The drone's sensor hangs from rails under the belly, and each rail end is screwed to a hanger inside the hull. This is the front left one.

Datum is the screw's vertical axis, at the rail mount's seat. The belly skin, 0.8 mm thick, lies about 7 mm above the seat and slopes up gently to the left; it has a 12 mm hole on the axis. A plywood frame stands across the hull with its rear face 7 mm ahead of the axis. Hull and frame may both be bonded to. An M5 screw enters from below and needs an insert 8 mm long and 6 mm in diameter.

With the sensor in its forward position the hanger carries 100 N downward in a 3 g gust or landing, and must hold 150 N. Rain and grit reach the outside. 60 a year.

The load should reach the frame, because the thin belly skin alone would sag. So the hanger is a post glued to the frame's rear face, with a round boss that passes through the belly to the rail's mount.

The post is about 20 x 14 mm and reaches 36 mm above the seat. Roughly 28 mm of that height bears on the frame, and 16 mm of the width, as the corners are round: 150 N over 16 x 28 mm is about 0.33 MPa of shear in the glue. The screw pulls 7 mm behind the frame's face, and 150 x 7 N mm over 16 x 28² / 6 mm³ adds about 0.5 MPa of peel at the top of the joint. Epoxy on plywood holds both. The post is wider than the hole, so it also rests on the inside of the skin and cannot be pulled through if the frame bond fails.

The boss is 11.7 mm in diameter, with 0.15 mm of glue round it to seal the hole. A 6 mm bore, 10 mm deep, takes the insert with 2 mm to spare.

The underside of the post follows the sloping belly, which makes it handed. Printing in nylon powder gives that face directly. It is painted where it shows.

The model, in CadQuery:

```python
"""Front left rail hanger. x runs to the right, y forward and z up from the hull's seam; the screw's axis meets the mount's seat at (-37.5, 93, -160)."""

import math
import cadquery as cq

POD_SKIN = 0.8
GLUE = 0.15
FIT = 0.05  # between flat bonded faces
SKIRT, DRAFT = 8, 0.025  # a forming tool's wall below the parting, and its slope
FRAME = 4
FIREWALL = 6
WING_Y = -254
POD_SCREWS_Y = (344, 114)
POD_Z, FIREWALL_Y = 400, -326
POD_END_Y = FIREWALL_Y + FIREWALL + GLUE
POD_ROWS = [(POD_END_Y - 14, 111, 108, 84, 0.55), (-254, 133, 134, 101, 0.65), (-162, 144, 151, 107, 0.7), (-60, 149, 157, 103, 0.7), (40, 152, 157, 102, 0.7), (140, 154, 155, 105, 0.7), (300, 160, 150, 111, 0.65),
            (480, 165, 146, 114, 0.6), (590, 162, 134, 112, 0.6), (680, 147, 111, 100, 0.6), (740, 118, 80, 76, 0.55), (773, 72, 44, 43, 0.4), (785, 18, 9, 9, 0.1)]
HANGER, HANGER_D, HANGER_Z = (20, 14), 12, (240, 276)  # the rails' hangers: the post, its boss, and its foot and top
POD_POINT_BACK = 10
FRAME_OFF = POD_POINT_BACK + FRAME / 2
REAR_FRAME_Y = WING_Y + POD_SCREWS_Y[1] - FRAME_OFF
FRONT_FRAME_Y = WING_Y + POD_SCREWS_Y[0] + FRAME_OFF
HANGERS_Y = [y - (FRAME + HANGER[1]) / 2 for y in (FRONT_FRAME_Y, REAR_FRAME_Y)]
PAYLOAD_HOLES = 75
RAIL_X = PAYLOAD_HOLES / 2


def lines(*points):
    return [cq.Edge.makeLine(a, b) for a, b in zip(points, points[1:])]


def even(rows, step):
    """Rows at even steps, on curves that pass through the given ones and never overshoot them."""
    steps = [math.hypot(b[0] - a[0], max(abs(v - u) for u, v in zip(a[1:4], b[1:4]))) for a, b in zip(rows, rows[1:])]
    rates = [[(v - u) / h for u, v in zip(a, b)] for a, b, h in zip(rows, rows[1:], steps)]
    slopes = [rates[0], *([2 * p * q / (p + q) if p * q > 0 else 0 for p, q in zip(a, b)] for a, b in zip(rates, rates[1:])), rates[-1]]
    out, count = [], round(sum(steps) / step)
    for i in range(count + 1):
        s, k = i * sum(steps) / count, 0
        while k < len(steps) - 1 and s > steps[k]:
            s, k = s - steps[k], k + 1
        t, h = s / steps[k], steps[k]
        out.append([(1 + 2 * t) * (1 - t) ** 2 * a + t * (1 - t) ** 2 * h * p + t * t * (3 - 2 * t) * b + t * t * (t - 1) * h * q for a, b, p, q in zip(rows[k], rows[k + 1], slopes[k], slopes[k + 1])])
    return out


def arch(half, high, full):
    """Control points (x, z) of half a section: fullness 0 is an ellipse, 1 nearly square."""
    side, shoulder = 0.63 + 0.27 * full, 0.66 + 0.29 * full
    right = [(half, 0), (half - DRAFT * side * abs(high), side * high), (shoulder * half, (3.2 - side) / 2 * high)]
    return right + [(-x, z) for x, z in right[::-1]]


def hull(rows, step, inset):
    """The room inside the lower half of a smooth body along y, which runs on past the parting."""
    rows, wires = even(rows, step), []
    for k, (y, *sizes, full) in enumerate(rows):
        a, b = rows[max(k - 1, 0)], rows[min(k + 1, len(rows) - 1)]
        slopes = [(b[i] - a[i]) / (b[0] - a[0]) for i in (1, 2, 3)]
        shift = inset * math.sin(math.atan(sum(slopes) / 3))
        half, depth, _ = (size + s * shift - inset * math.hypot(1, s) for size, s in zip(sizes, slopes))
        lower = [cq.Vector(x, y + shift, z) for x, z in arch(half, -depth, full)]
        skirt = [p + cq.Vector(math.copysign(DRAFT * SKIRT, p.x), 0, SKIRT) for p in (lower[-1], lower[0])]
        wires.append(cq.Wire.assembleEdges([cq.Edge.makeBezier(lower), *lines(lower[-1], *skirt, lower[0])]))
    return cq.Solid.makeLoft(wires)


k = 0
side = -1

x, y, (foot, top) = side * RAIL_X, HANGERS_Y[k], (z - POD_Z for z in HANGER_Z)
base = cq.Workplane("XY", origin=(x, y, foot))
post = base.rect(HANGER[0] - 2 * FIT, HANGER[1] - 2 * FIT).extrude(top - foot).edges("|Z").fillet(2 - FIT)
boss = cq.Workplane("XY", origin=(x, y, foot)).circle(HANGER_D / 2 - GLUE).extrude(top - foot)
hole = cq.Workplane("XY", origin=(x, y, foot)).circle(3).extrude(10)

result = post.intersect(cq.Workplane(obj=hull(POD_ROWS, 36, POD_SKIN + GLUE))).union(boss).cut(hole)
```
